Two of these carry a chain sheave behind the open tail of a boom section. The chains pull the sheave toward the section.

- Datum: the sheave's pin, 35 mm in diameter. The pin and its keeper go in from the side.
- The section's inner walls are 222.2 mm apart; the sheave between the lugs is 195.9 mm long.
- At pin height the walls begin 50 mm ahead of the pin. Their edge slopes 23°, with the top further back.
- The inside floor is 30 mm below the pin's axis, with 12 mm corner radii.
- A cylinder block's underside is 71 mm above the axis, from 88 mm ahead of the pin.
- The keeper's M8 screw is 35.5 mm above the pin.
- The chains load the pin with up to 177 kN, straight ahead.
- 180 a year.

Between wall and sheave there is 13.2 mm, so the lug is 12.7 mm S355 plate lying flat against the inside of the wall. The pin stays outside the tube, and needs no hole in the wall.

Each lug takes 88 kN. On a 35 mm pin that is 199 MPa of bearing pressure, and 222 where the lug is faced down to 11.4 mm.

The shank reaches 190 mm ahead of the pin, about 140 mm of it along the wall at pin height. Its lower edge is only 17 mm below the axis, to clear the tube's inner corner; its upper edge, 58 mm above, clears the cylinder block by 13 mm. That puts the shank's middle 20 mm above the load. Compression gives 93 MPa and the offset another 152, so 245 MPa in all. Where the facing thins the shank to 11.4 mm it is at most 273, against 355.

The profile is cut from plate. The pin's hole is bored in line with its partner after welding, and the keeper's hole is tapped.

In a section of nominal width the sheave has 1 mm of play in all. The section's width may be 1.5 mm under size and each wall 0.5 mm over, which makes it 2.5 mm narrower inside, and between plain lugs the sheave would then be 1.5 mm too long to go in. So the lugs' inner sides are faced to at least 196.9 mm apart, 120 mm across about the pin, in the same setting as the bore. That takes in their upper rear corners, which the 108 mm sheave passes on its way in from behind. At nominal width it is only a skim; in the narrowest section it takes 1.3 mm off each lug and leaves 11.4. Both lugs are cut to the same profile, and only the facing makes them a left and a right one. The model is the left one, with the deepest cut.

The model, in build123d:

```python
"""Sheave lug. x runs ahead and y up; the pin is not at the origin but at RETURN_SHEAVE, (222, -125.7)."""

from collections import namedtuple
from functools import cache
from math import cos, radians, sin
from build123d import *

T5 = 4.76
T6 = 6.35
T10 = 9.53
T13 = 12.7
Section = namedtuple("Section", "w h wall r")
OUTER = Section(311.15, 400.05, T10, 31)
RETURN_SHEAVE_D = 92
CHAIN_T = 14
RETURN_R = (RETURN_SHEAVE_D + CHAIN_T) / 2
RETURN_RUN_Z = OUTER.wall - OUTER.h / 2 + T5 + CHAIN_T / 2
RETURN_SHEAVE = (222, RETURN_RUN_Z + RETURN_R)
FACED_D, FACED_DEPTH = 120, 1.3  # about the pin, on the inner side; the depth is for the narrowest section
S355 = "structural steel S355"
GREY = "#3b3f49 paint"
CUT = Mode.SUBTRACT
PIECES, MAKERS = {}, {}


def piece(name, entry):
    def listed(maker):
        PIECES[name], MAKERS[name] = entry, cache(maker)
        return MAKERS[name]

    return listed


def made(name, finish, material=S355, **more):
    return piece(name, {"folder": name.lower().replace(" ", "_"), "material": material, "finish": finish, **more})


def polar(r, angle, about=(0, 0)):
    return about[0] + r * cos(radians(angle)), about[1] + r * sin(radians(angle))


def figure(outline):
    """A sketch from a diameter, or from corners (x, y) and rounded corners (x, y, radius)."""
    with BuildSketch(mode=Mode.PRIVATE) as sketch:
        if isinstance(outline, list):
            Polygon(*[p[:2] for p in outline], align=None)
            for x, y, r in (p for p in outline if len(p) > 2 and p[2]):
                fillet(sketch.vertices().sort_by_distance((x, y, 0))[0], r)
        elif isinstance(outline, Sketch):
            add(outline)
        else:
            Circle(outline / 2)
    return sketch.sketch


def plate(t, outline, holes=(), windows=(), slots=()):
    """A flat piece about z = 0, with holes (x, y, d), windows (outlines) and slots (x, y, length, width, angle)."""
    with BuildPart() as part:
        with BuildSketch():
            add(figure(outline))
            for window in windows:
                add(figure(window), mode=CUT)
            for d in {h[2] for h in holes}:
                with Locations(*[h[:2] for h in holes if h[2] == d]):
                    Circle(d / 2, mode=CUT)
            for size in {s[2:] for s in slots}:
                with Locations(*[s[:2] for s in slots if s[2:] == size]):
                    SlotOverall(*size, mode=CUT)
        extrude(amount=t / 2, both=True)
    return part.part


def flag_of(d):
    """A pin's keeper flag: its thickness, its screw, and the screw's distance from the pin."""
    return (T10, 12, d / 2 + 24) if d >= 50 else (T6, 8, d / 2 + 18)


def pin_holes(at, d, angle):
    """A pin's hole, and the tapped hole for its flag's screw."""
    _, screw, reach = flag_of(d)
    return [(*at, d), (*polar(reach, angle, at), screw)]


@made("Sheave lug", GREY)
def make_sheave_lug():  # the left one; the right one is faced on its other side
    x, z = RETURN_SHEAVE
    with BuildPart() as lug:
        add(plate(T13, [(x - 40, z - 40, 30), (x + 30, z - 40), (x + 55, z - 17), (x + 190, z - 17), (x + 190, z + 58), (x - 40, z + 58, 30)], pin_holes(RETURN_SHEAVE, 35, 90)))
        with Locations((x, z, T13 / 2)):
            Cylinder(FACED_D / 2, 2 * FACED_DEPTH, mode=CUT)  # half of it lies in the plate
    return lug.part


result = make_sheave_lug()
```
